- Job: the wall of a filtering centrifuge basket. It carries a cloth bag, 300 mm across, and lets filtrate out.
- Heights are from the foot.
- Floor: rim 301.9 mm across, pushed in from below; its upper face meets the wall at 23 mm. At most 5 ml may stay on it at rest.
- Lip ring: skirt bored 305.1 mm, lower edge at 167.5 mm; its 15° underside, rising inward, meets the 300 mm bore at 183 mm. Eight 3 mm rivets at 175 mm, 45° apart.
- Two outside rings, bored to suit, cover 0 to 20 and 89 to 105.2 mm.
- A balance weight 7 mm wide sits anywhere round the wall, just under the skirt.
- Load: 3,000 rpm, 0.52 MPa inside; mean stress at most a third of yield.
- Neighbours are stainless 304. Water, ethanol, steam at 121 °C.
- 60 a year.

The wall needs hundreds of holes, so it starts as flat 304 sheet: punched, rolled, butt welded and expanded round.

With 3 mm of wall, pressure gives 26 MPa and the wall's own mass about 16. Holes of 4 mm stand in staggered rows 8.5 mm apart, which leaves 13 mm of metal in every 17 and brings the stress to about 55 MPa between the holes of a column. The diagonal is weaker: 7.6 mm of metal in every 11.6, where pull and shear together make about 65 MPa, just under the 68 allowed. The 60 holes to a row leave 12 mm webs outside, room for the balance weight. The rows stop short of all the rings, and the seam replaces one column.

Both ends are turned in one set-up, so floor and lip ring share an axis. The foot is bored to 302 mm up to a step at 23 mm, which stops the floor. The top has a 305 mm register and a 15° edge for the lip ring to sit on.

Two opposite weep holes, their lower edges 0.5 mm above the floor, drain what the lowest row can't reach.

The model, in FreeCAD:

```python
"""Shell. The seam lies on +x; the seam, weep and rivet angles below are those of the finished basket, where the seam stands at 18 degrees."""

import math

import FreeCAD as App
import Part
from FreeCAD import Vector

BORE_R = 150
DEPTH = 160
WALL = 3  # at top speed with a full charge, 56 MPa between the holes of a column and 65 on the diagonal
SHELL_R = BORE_R + WALL
SHELL_H = 183
HOLE_D = 4
HOLES_IN_ROW = 60
ROWS = 7  # in each of the two fields
ROW_PITCH = 8.5
ROW_START = 12  # from the middle of the hoop to the nearest row
SEAM_ANGLE = 18  # butt weld, dressed flush, in place of one column of holes
FLOOR_Z = SHELL_H - DEPTH
WEEP_Z = FLOOR_Z + 2.5  # two opposite holes, drilled through the wall and the floor's upper weld, drain the basket at rest
WEEP_ANGLES = (3, 183)
REGISTER_R = 152.5  # centres the lip ring, which seats on the shell's coned top edge
REGISTER_Z = 167.2
SEAT_R = 151  # centres the floor, which stops against the step
LEAD_IN = 1
HOOP_Z = 96.5
EDGE = 0.5
LIP_SLOPE = 15
RIVETS = 8
RIVET_HOLE = 3.1
RIVET_Z = 175
RIVET_ANGLE = 2.5
RIVET_ANGLES = [RIVET_ANGLE + 360 * k / RIVETS for k in range(RIVETS)]


def rise(run, angle):
    return run * math.tan(math.radians(angle))


def on_wall(radius, angle, z):
    """A place on a cylinder, with its z pointing outward."""
    turn = App.Placement(Vector(0, 0, 0), App.Rotation(Vector(0, 0, 1), angle))
    return turn * App.Placement(Vector(radius, 0, z), App.Rotation(Vector(0, 1, 0), 90))


def drill(diameter, angle, z):
    """A cutter that passes through the wall."""
    cutter = Part.makeCylinder(diameter / 2, 2 * WALL)
    cutter.Placement = on_wall(BORE_R - WALL / 2, angle, z)
    return cutter


def hole_rows():
    """Each row's height, and the angles of its holes from the seam."""
    step = 360 / HOLES_IN_ROW
    return [(HOOP_Z + side * (ROW_START + row * ROW_PITCH), [step * (k + row % 2 / 2) for k in range(HOLES_IN_ROW) if k or row % 2])
            for side in (-1, 1) for row in range(ROWS)]


def from_seam(angles):
    return [a - SEAM_ANGLE for a in angles]


top_z = SHELL_H - rise(REGISTER_R - BORE_R, LIP_SLOPE)
lead_in_run = LEAD_IN * math.cos(math.radians(LIP_SLOPE))  # the lead-in is measured along the slope
section = [
    (SEAT_R + EDGE, 0),
    (SHELL_R, 0),
    (SHELL_R, REGISTER_Z),
    (REGISTER_R, REGISTER_Z),
    (REGISTER_R, top_z - LEAD_IN),
    (REGISTER_R - lead_in_run, top_z + rise(lead_in_run, LIP_SLOPE)),
    (BORE_R, SHELL_H),
    (BORE_R, FLOOR_Z),
    (SEAT_R, FLOOR_Z),
    (SEAT_R, EDGE),
]
points = [Vector(r, 0, z) for r, z in section]
profile = Part.Face(Part.makePolygon(points + points[:1]))
shell = profile.revolve(Vector(0, 0, 0), Vector(0, 0, 1), 360)

holes = [drill(RIVET_HOLE, a, RIVET_Z) for a in from_seam(RIVET_ANGLES)]
holes += [drill(HOLE_D, a, z) for z, angles in [*hole_rows(), (WEEP_Z, from_seam(WEEP_ANGLES))] for a in angles]

result = shell.cut(holes)
Part.show(result)
```
